- A round, dark badge on a robot's chest that glows when the lamps behind it are on.
- Datum: the chest's outer face; depths are measured inward.
- Chest: 2.5 mm wall with a 62 mm round hole. The wall is dished round the hole, 1.3 mm deep at its edge.
- Lamp board: flat, its face 16 mm deep, screwed in from behind after the badge. Its four bosses leave a circle of 67.5 mm free behind the wall.
- Light must not leak sideways into the torso.
- Load: a finger press of 5 N.
- No fastener or moulding mark may show.
- Indoors; 2,000 a year.

The lamp board can do the fastening. The badge is a cap whose skirt reaches back to 15.5 mm, 0.5 mm short of the board. A ring of soft black foam, 1 mm thick, is stuck on the skirt's end. Once the board is screwed in, it squeezes the foam, which presses a flange on the skirt against the back of the chest wall, so the badge needs no screw, clip or glue to hold it. A finger press goes through the skirt and the foam into the board, and can sink the badge by no more than the gap that the foam fills.

Without the foam, a skirt that just reached the board would not be squeezed: it and the bosses would both end 13.5 mm behind the wall, and a moulding error of 0.1 mm on each could leave the badge 0.2 mm loose. With the foam, the same errors make the gap 0.5 ± 0.2 mm, so 0.3 to 0.7 mm, and the 1 mm ring is squeezed in every case. The ring is self-adhesive on one side, 58 mm inside and 62 mm outside, to suit the skirt's end.

It is tinted polycarbonate, injection moulded: dark when the lamps are off, and clear enough to glow. The lens is 2 mm thick and slightly domed. It starts level with the bottom of the dish and ends 0.3 mm below the chest's face.

At 61.7 mm it has 0.15 mm of play all round in the hole. The flange is about 66.5 mm across, inside the bosses, and hides the gate. The skirt surrounds the light well, but can't keep the light in by itself: it is of the same tinted polycarbonate as the lens and, at 1.8 to 2.4 mm, about as thick, so a bare skirt would glow sideways into the torso much as the lens glows forward. The flange and the whole outside of the skirt therefore get an opaque black coat, of a paint that suits polycarbonate, with the lens masked. The foam ring is stuck on after painting, and shuts off the light at the board.

The model, in OpenSCAD:

```openscad
// Emblem. A dark lens; the lamp board presses its skirt through a foam ring, and so its flange against the chest.

$fn = 180;

WALL = 2.5;
EMBLEM_D = 62;
EMBLEM_Z = 68;
EMBLEM_DISH = [76, 1.3]; // diameter and depth of the hollow round the lens
BODY_BOARD_Z = 52;
FOAM_GAP = 0.5; // between the skirt and the board, for a foam ring 1 thick

r = EMBLEM_D / 2 - 0.15;
seat = -WALL;
foot = BODY_BOARD_Z + FOAM_GAP - EMBLEM_Z;
rim = -EMBLEM_DISH[1];

STEPS = 32; // segments along each arc of the lens

// Point i of an arc that is level at [0, top] and falls by drop at x = a
function dome(i, a, top, drop = 1) =
    let (R = (a * a + drop * drop) / (2 * drop), x = a * i / STEPS)
    [x, top - R + sqrt(R * R - x * x)];

// The flange and the outside of the skirt are painted an opaque black
module emblem() {
    rotate_extrude()
        polygon(concat(
            [
                [r - 0.1, rim],
                [r, seat],
                [r + 2.3, seat],
                [r + 2.4, seat - 1.8],
                [r + 0.3, seat - 1.8],
                [r, foot],
                [r - 1.8, foot],
                [r - 2.1, rim - 2]
            ],
            // underside of the lens, in to the axis
            [for (i = [STEPS - 1 : -1 : 0]) dome(i, r - 2.1, rim - 1)],
            // top of the lens, back out to the rim
            [for (i = [0 : STEPS - 1]) dome(i, r - 0.1, rim + 1)]
        ));
}

emblem();
```
